Under the rear corners of a treadmill's running deck are two steel plates, each hinged to the frame by a lug. Something must join them, so that they rock as one and don't twist.

Datum is the plates' underside, on the centreline, at the hinge axis. The plates reach from 300 to 400 mm out, the lugs stand 369 mm out, and fixed brackets begin at 374 mm. A hard footfall puts 1,330 N on each corner, on average 37 mm inboard of its lug. M10 nuts, 16 mm across flats, lie under the plates in rows 15 and 80 mm ahead of datum and need a socket. The belt returns 37 mm below the plates. The deck can tilt down toward the front by 0.09 radians. Yearly need: 3,000.

Each corner load sits inboard of its lug and tries to roll the plate inward with 1,330 x 37 = 49 N·m. A straight bar welded under both plates takes the two moments against each other.

The room decides the section. A box tube 20 mm wide, 45 mm ahead of the hinge, leaves over 10 mm to the nuts on either side for a socket. It is 30 mm high, 7 mm clear of the belt. At full tilt its front edge sinks 55 x 0.09 = 5 mm, and 2 mm remain. With a 3 mm wall and rounded corners the stress is 49,000 / 1,715 = 29 MPa, so mild steel is enough.

The bar is 724 mm long. It overlaps each plate by 62 mm for its welds and ends 12 mm short of the brackets. It is sawn square, has no holes, and is powder coated after welding.

The part in FreeCAD (millimetres):

```python
"""Rear deck bar. X runs across, Y ahead and Z up. The origin is the bar's middle, 45 mm ahead of datum and 15 mm below it."""

import FreeCAD as App
import Part
from FreeCAD import Vector

DECK_BAR = (20, 30, 3, 4.5)

start = -362
end = 362

wide, high, wall, r = DECK_BAR


def rounded_bar(wide, high, r):
    bar = Part.makeBox(end - start, wide, high, Vector(start, -wide / 2, -high / 2))
    along_x = [
        e for e in bar.Edges
        if abs(e.Vertexes[0].X - e.Vertexes[1].X) > 1e-6
    ]
    return bar.makeFillet(r, along_x)


bore = rounded_bar(wide - 2 * wall, high - 2 * wall, r - wall)
length = rounded_bar(wide, high, r).cut(bore)

result = length
Part.show(result)
```
